On the back of a carpet extractor a sloping panel faces the operator, and this plate carries its controls: two sealed rocker switches that snap into 22.2 × 30.2 mm openings, a breaker with a 10 mm threaded neck, and an M4 earth screw. From the middle of the panel's upper edge, the flat field is 220 mm wide and runs from 5 to 98 mm down; a groove for the wand, 70 mm wide at its foot and narrower, with round corners, at its top, cuts into it from below up to 65 mm. The housing behind is thin plastic with a foam gasket on it, splashed with water and detergent, and has M4 threads at (±100, 16), (±100, 88), (±47, 88) and (0, 50). Thumbs press the switches many times a day, mains wires lie behind, and 3,000 are needed yearly.

With mains wiring behind it, the plate should be earthed and should not burn, so I make it of metal. Aluminium 5052-H32, 2 mm thick, is stiff enough for thumb pressure between seven screws and resists detergent. Laser cutting needs no tool, and tumbling and anodising finish it, with the earth screw's seat masked, since the film insulates.

The plate is 216 × 88 mm, 2 mm inside the flat field at each side. A notch 78 mm wide and 37 deep clears the wand's groove, with 20 mm radii at its inner corners.

The switches sit at ±72 mm, one each side of the notch, far enough apart that a thumb hits only one. Breaker and earth screw share the strip above the notch, at ±25. The screw holes are 4.8 mm, which gives the M4 screws room for scatter in the housing. They lie round the edge and at the notch, so the gasket is pressed on both sides of each switch.

The model, in FreeCAD:

```python
"""Switch plate."""

import FreeCAD as App
import Part
from FreeCAD import Vector

SIDES = (1, -1)
PLATE_T = 2


def mirrored(points):
    return points + [(-x, y) for x, y in reversed(points)]


DESK_OUTLINE, DESK_RADII = mirrored([(108, -8), (108, -96), (39, -96), (39, -59)]), [5, 5, 3, 20, 20, 3, 5, 5]
DESK_HOLES = [(x, -y) for x, y in mirrored([(100, 16), (100, 88), (47, 88)]) + [(0, 50)]]
SWITCHES, BREAKER, DESK_EARTH = [(side * 72, -52) for side in SIDES], (25, -32), (-25, -32)


def hole(point, diameter):
    x, y = point
    return Part.makeCylinder(diameter / 2, PLATE_T + 2, Vector(x, y, -1))


def window(point, width, height):
    x, y = point
    return Part.makeBox(width, height, PLATE_T + 2, Vector(x - width / 2, y - height / 2, -1))


outline = [Vector(x, y, 0) for x, y in DESK_OUTLINE]
plate = Part.Face(Part.makePolygon(outline + outline[:1])).extrude(Vector(0, 0, PLATE_T))
for (x, y), radius in zip(DESK_OUTLINE, DESK_RADII):
    corner = Vector(x, y, PLATE_T / 2)
    edge = min(plate.Edges, key=lambda e: e.CenterOfMass.distanceToPoint(corner))
    plate = plate.makeFillet(radius, [edge])

cutters = [hole(point, 4.8) for point in DESK_HOLES]
cutters += [window(point, 22.2, 30.2) for point in SWITCHES]
cutters += [hole(BREAKER, 10.2), hole(DESK_EARTH, 4.5)]

result = plate.cut(cutters)
Part.show(result)
```
